- Seals the joint between a motor's housing and the terminal box on top of it, against coolant jets and oil mist.
- All positions are from the middle of the joint.
- Housing face: 74 × 66, machined flat, with a wall 4.5 wide round its edge. The casting's draft narrows the face evenly along its length, from 66 at one end to 64.4 at the other, where the side walls are 3.7 wide. Wires pass through the window inside.
- Four M5 screws at the corners of a 62 × 53 rectangle.
- Metal stops round the screws hold the two faces 1.2 apart. They stay within a 65 × 57 rectangle.
- The box is taken off only for repairs.
- 3,000 a year.

The faces are flat and the stops fix the gap, so a plain sheet gasket is enough. It is cut from nitrile, which withstands oil and coolant, on a steel-rule die.

A 1.5 mm sheet in the 1.2 mm gap is squeezed by 20%. Soft rubber, about 40 Shore A, keeps the force on the screws low.

The outline is 74 × 66, with 3 mm corners. It matches the face at its wide end and overhangs it by 0.8 mm on each side at the narrow end. The window is 65.8 × 57.8, which leaves a band 4.1 wide, with at least 3.3 of it on the wall, and 0.4 mm of clearance round the stops. The sealing line therefore runs outside the screws, and their holes need no seals of their own.

The screws' clearance circles only nick the band's inner edge, by 0.85 mm at most. At least 3.0 mm remains on the wall beside them.

CAD program (CadQuery, mm):

```python
"""Box gasket."""

import cadquery as cq

NECK_W = 66
NECK_L = 74
NECK_WALL = 4.5
NECK_SCREWS = (62, 53)  # along and across the shaft
GASKET_T = 1.5
CLEARANCE = {3: 3.4, 4: 4.5, 5: 5.5}


def corners(x, y):
    return [(x / 2, y / 2), (-x / 2, y / 2), (-x / 2, -y / 2), (x / 2, -y / 2)]


result = (
    cq.Workplane("XY")
    .box(NECK_L, NECK_W, GASKET_T, centered=(True, True, False))
    .edges("|Z")
    .fillet(3)
    .faces(">Z")
    .workplane(origin=(0, 0, GASKET_T))
    .rect(NECK_L - 2 * NECK_WALL + 0.8, NECK_W - 2 * NECK_WALL + 0.8)
    .cutThruAll()
    .pushPoints(corners(*NECK_SCREWS))
    .hole(CLEARANCE[5])
)
```
